A spring balancer pulls on a robot's arm through this rod. The pull varies from 15 to 39 kN with every swing, over a stroke of 241 mm.

Measure from the rod's inner end face, outward.

- Piston: it butts on that face, with a reamed 16 mm hole 10 deep in its middle. Four M12 screws on a 38 mm circle come through it and stand out by 20 mm.
- Guide: a greased bronze bush of 60 mm bore with a wiper. At rest it covers 357 to 430 mm. The rod moves out through it.
- Eye: its face is at 432 mm, with an M30 x 2 thread 35 deep. A 6 mm cross pin at 457 mm locks it.

The eye is tightened at the bench, and the rod is then pushed in through the bush from outside. Dust settles on the exposed length. One per robot, 1,000 robots a year.

Since the rod enters through the bush, nothing on it may exceed 60 mm. That rules out a forged-on piston head, so the inner end is a plain face with a 16 mm pilot and four M12 threads. At full pull each screw carries 39 / 4 = 9.8 kN.

The shank is 59.94 mm, for a running fit. The outer end steps down to an M30 x 2 thread behind a 27 mm undercut, the smallest section that carries the full pull: 39,000 / 573 = 68 MPa. The eye tightens against the full shoulder and stops at a chance angle, so a hole made beforehand wouldn't meet the eye's. The 6 mm hole for the pin is therefore drilled and reamed through eye and rod together, at the bench, once the eye is tight.

Tightening needs a grip that won't spoil the running surface. Two flats, 50 mm apart, lie 44 to 76 mm from the inner end. At full stroke the bush reaches down only to 116 mm, so in service they never enter it.

I turn it from bright 42CrMo4 bar, mill the flats, grind it centreless and hard chrome it against wear and rust.

The part in FreeCAD (millimetres):

```python
"""Piston rod. Its axis is z, which points outward; the inner end face, the brief's 0 mm, lies at z = -40."""

import math
import FreeCAD as App
import Part
from FreeCAD import Vector

PLAY = 0.06
PITCH = {12: 1.75}


def circle_of(count, r, start=0):
    angles = [math.radians(start + 360 * k / count) for k in range(count)]
    return [(r * math.cos(a), r * math.sin(a)) for a in angles]


PISTON_Z = -104
PISTON_BOSS = 64
ROD_D = 60
ROD_FOOT, ROD_PILOT, ROD_M, ROD_THREAD = PISTON_Z + PISTON_BOSS, 16, 30, (397, 424)
PILOT_R, ROD_R, NECK_R, THREAD_R = (ROD_PILOT - PLAY) / 2, (ROD_D - PLAY) / 2, (ROD_M - 3) / 2, ROD_M / 2
ROD = [(0, ROD_FOOT - 8), (PILOT_R - 1, ROD_FOOT - 8), (PILOT_R, ROD_FOOT - 7), (PILOT_R, ROD_FOOT),
       (ROD_R - 1, ROD_FOOT), (ROD_R, ROD_FOOT + 1), (ROD_R, 391), (ROD_R - 1, 392),
       (NECK_R, 392), (NECK_R, ROD_THREAD[0]), (THREAD_R, ROD_THREAD[0]),
       (THREAD_R, ROD_THREAD[1] - 1.3), (THREAD_R - 1.3, ROD_THREAD[1]), (0, ROD_THREAD[1])]  # (radius, z)
ROD_FLAT_Y, ROD_FLAT_Z, ROD_FLAT_L = 25, 20, 32  # they hold the rod while the eye is tightened, and never reach the bush
ROD_PIN_D, ROD_PIN_Z = 6, 417
SCREW_SPOTS = circle_of(4, 19, 45)
SCREW_M, SCREW_LENGTH, SCREW_GRIP = 12, 90, 70

points = [Vector(r, 0, z) for r, z in ROD]
section = Part.Face(Part.makePolygon(points + points[:1]))
rod = section.revolve(Vector(0, 0, 0), Vector(0, 0, 1), 360)

cuts = []

# Flats
for y in (-ROD_FLAT_Y - 6, ROD_FLAT_Y):
    cuts.append(Part.makeBox(ROD_D, 6, ROD_FLAT_L, Vector(-ROD_D / 2, y, ROD_FLAT_Z - ROD_FLAT_L / 2)))

# Blind threads for the piston screws
pitch = PITCH[SCREW_M]
depth = math.ceil(SCREW_LENGTH - SCREW_GRIP + 2 * pitch)
for x, y in SCREW_SPOTS:
    foot = Vector(x, y, ROD_FOOT)
    thread = Part.makeCylinder(SCREW_M / 2, depth, foot)
    core = Part.makeCylinder((SCREW_M - pitch) / 2, depth + 2 * pitch, foot)
    cuts.append(thread.fuse(core))

# Reamed cross hole for the pin
cuts.append(Part.makeCylinder(ROD_PIN_D / 2, ROD_M + 2, Vector(-ROD_M / 2 - 1, 0, ROD_PIN_Z), Vector(1, 0, 0)))

result = rod.cut(cuts).removeSplitter()
Part.show(result)
```
